Forty a year are needed of the outer end of a quadcopter's arm, which carries a motor. Distances run along the arm from the centre of the fork that holds it, heights from the arm's underside. A carbon tube, 12 mm square with its axis at 8 mm, comes out of the inner arm at 170 mm and ends at 292 mm; the inner arm's end face is 20.4 mm wide and 21 mm high. The motor's axis is vertical at 336 mm. Its foot is 28 mm across and 4 mm thick, with M3 threads on a cross of 16 and 19 mm and a clip under its centre that needs 8 mm. Seen from above, the 16 mm pair lies 45° anticlockwise from the arm's outward direction, and the 19 mm pair square to it. The turning bell is 28 mm across too, and the leads leave the foot inward, through an outlet 7.2 mm wide that ends 17 mm from the axis. M3 × 10 screws come from below, through a plate 1.5 mm thick, and must not reach through the foot. Thrust is 11.5 N, torque 0.19 N m, and the foot gets warm. Three 2 mm wires run inward to a plug pair of 16 × 11.5 × 5.2 mm at 188 mm.

Most of the bending is in the tube, so a bonded PETG print is enough. It prints lying, with its layers along the arm and five walls round the screw holes.

The motor stands on a round pad, 36 mm across and 5 mm thick. That thickness comes from the screws: 10 - 1.5 - 5 leaves 3.5 mm of thread in a 4 mm foot. A pad of 4.6 mm would give 3.9 mm, but an M3 × 10 screw may be up to 10.29 mm long, and its tip would then stand 0.19 mm out of the foot, toward the windings, which is not allowed. On the 5 mm pad the longest screw reaches 3.79 mm into the foot. Where the pad leaves the beam, thrust makes 11.5 × 15.5 = 178 N mm, only about 2 MPa.

The beam widens outward and slopes down to the pad. A 31 mm clearance round the motor keeps the turning bell 1.5 mm from the plastic.

The wires climb a ramp from the motor's foot into a channel on top, 5.2 mm wide, held by clips. It opens into a 30 mm long pocket for the plugs, so a motor can be changed without soldering.

The model, in CadQuery:

```python
"""Outer arm."""

import math
import cadquery as cq

PLAY = 0.2
M3_CLEAR = 3.4
TUBE = 12
TUBE_Z = 8
ARM_TUBE_FROM, ARM_TUBE_L = 12, 280
EDGE = 2.5
CLIP_SLIT, CLIP_T = 1.5, 0.6  # the 2 mm silicone wires press in from above, with their plugs on
FORK_BRANCH = 56
ARM_REACH = 336
ARM_ROOT_W, ARM_TIP_W, ARM_H = 18, 24, 21
ARM_SEAM = 170  # two prints that fit the bed
ARM_WAY_W, ARM_WAY_Z = 5.2, 15.4  # from the arm's underside
OUTER_CLIPS = (218, 258)
ARM_CLIP_L = 26
PAD_D, PAD_T, MOTOR_ROOM = 36, 5, 31  # the pad's thickness keeps the longest M3 x 10 screw, 10.29, inside the motor's foot
RAMP_W, RAMP_L = 8, 42
PLUG_AT = 188
PLUG_L = 16
PLUG_W = 11.5
FOOT_HOLES = ((8, 45), (9.5, 135), (8, 225), (9.5, 315))  # radius, angle
CLIP_RELIEF, LEAD_OUT = 8, 17


def block(x0, x1, y0, y1, z0, z1):
    """A box between its bounds."""
    return cq.Workplane("XY", origin=(x0, y0, z0)).box(x1 - x0, y1 - y0, z1 - z0, centered=False)


def beam_section(x, width, height):
    """Across a beam that runs along X: bevelled at the bed, rounded on top."""
    half = width / 2
    return (
        cq.Workplane("YZ", origin=(x, 0, 0))
        .moveTo(-half + EDGE, 0)
        .lineTo(half - EDGE, 0)
        .lineTo(half, EDGE)
        .lineTo(half, height - EDGE)
        .tangentArcPoint((half - EDGE, height), relative=False)
        .lineTo(-half + EDGE, height)
        .tangentArcPoint((-half, height - EDGE), relative=False)
        .lineTo(-half, EDGE)
        .close()
        .val()
    )


def tube_socket(x0, x1, mouths):
    """The bonded seat of a carbon tube along X. Each mouth (place, way in) has a lead-in on floor and sides; the bridged roof stays plain."""
    half = TUBE / 2 + PLAY
    low, high = TUBE_Z - half, TUBE_Z + half
    socket = block(x0, x1, -half, half, low, high)
    for x, way in mouths:
        sections = []
        for depth, ease in ((0, 0.5), (1.2, -0.1)):
            side = [(half + ease, low - ease), (half + ease, high - 3), (half - 0.4, high - 1)]
            outline = side + [(-y, z) for y, z in reversed(side)]
            sections.append(cq.Workplane("YZ", origin=(x + way * depth, 0, 0)).polyline(outline).close().val())
        socket = socket.union(cq.Workplane(obj=cq.Solid.makeLoft(sections, True)))
    return socket


def wire_clip(length, width):
    """Two lips over a wire channel along X, with their tops at z = 0."""
    return (
        cq.Workplane("YZ")
        .polyline([(CLIP_SLIT / 2, 0), (CLIP_SLIT / 2, -CLIP_T), (width / 2, (CLIP_SLIT - width) / 2 - CLIP_T), (width / 2, 0)])
        .close()
        .extrude(length / 2, both=True)
        .mirror("XZ", union=True)
    )


def arm_beam(start, end, clips):
    """A stretch of the arm: it widens outward, and has a wire channel with clips on top."""
    def width(s):
        return ARM_ROOT_W + (ARM_TIP_W - ARM_ROOT_W) * (s - FORK_BRANCH) / (ARM_REACH - FORK_BRANCH)

    beam = cq.Workplane(obj=cq.Solid.makeLoft([beam_section(s, width(s), ARM_H) for s in (start, end)], True))
    beam = beam.cut(block(start, end, -ARM_WAY_W / 2, ARM_WAY_W / 2, ARM_WAY_Z, ARM_H))
    for s in clips:
        beam = beam.union(wire_clip(ARM_CLIP_L, ARM_WAY_W).translate((s, 0, ARM_H)))
    return beam


def foot_holes():
    return [(r * math.cos(math.radians(a)), r * math.sin(math.radians(a))) for r, a in FOOT_HOLES]


nose, ramp = ARM_REACH - 8, ARM_REACH - RAMP_L
arm = (
    cq.Workplane("XY", origin=(ARM_REACH, 0, 0))
    .circle(PAD_D / 2)
    .extrude(PAD_T)
    .edges("%CIRCLE")
    .chamfer(0.5)
    .union(arm_beam(ARM_SEAM, nose, OUTER_CLIPS))
)
arm = arm.cut(cq.Workplane("XY", origin=(ARM_REACH, 0, PAD_T)).circle(MOTOR_ROOM / 2).extrude(ARM_H))
# the beam slopes down to the pad, and the motor's leads climb a ramp to the channel
arm = arm.cut(
    cq.Workplane("XZ")
    .polyline([(nose, PAD_T + 4), (nose, ARM_H), (nose - 14, ARM_H)])
    .close()
    .extrude(PAD_D / 2, both=True)
)
arm = arm.cut(
    cq.Workplane("XZ")
    .polyline([(ramp, ARM_WAY_Z), (ARM_REACH - LEAD_OUT - 6, PAD_T), (nose, PAD_T), (nose, ARM_H), (ramp - 10, ARM_H), (ramp - 10, ARM_WAY_Z)])
    .close()
    .extrude(RAMP_W / 2, both=True)
)
arm = arm.cut(
    cq.Workplane("XY", origin=(PLUG_AT, 0, ARM_WAY_Z))
    .box(PLUG_L + 14, PLUG_W + 0.4, ARM_H, centered=(True, True, False))
)
arm = arm.cut(
    cq.Workplane("XY", origin=(ARM_REACH, 0, 0))
    .circle(CLIP_RELIEF / 2)
    .pushPoints(foot_holes())
    .circle(M3_CLEAR / 2)
    .extrude(PAD_T)
)
arm = arm.cut(tube_socket(ARM_SEAM, ARM_TUBE_FROM + ARM_TUBE_L + 0.5, ((ARM_SEAM, 1),)))

result = arm
```
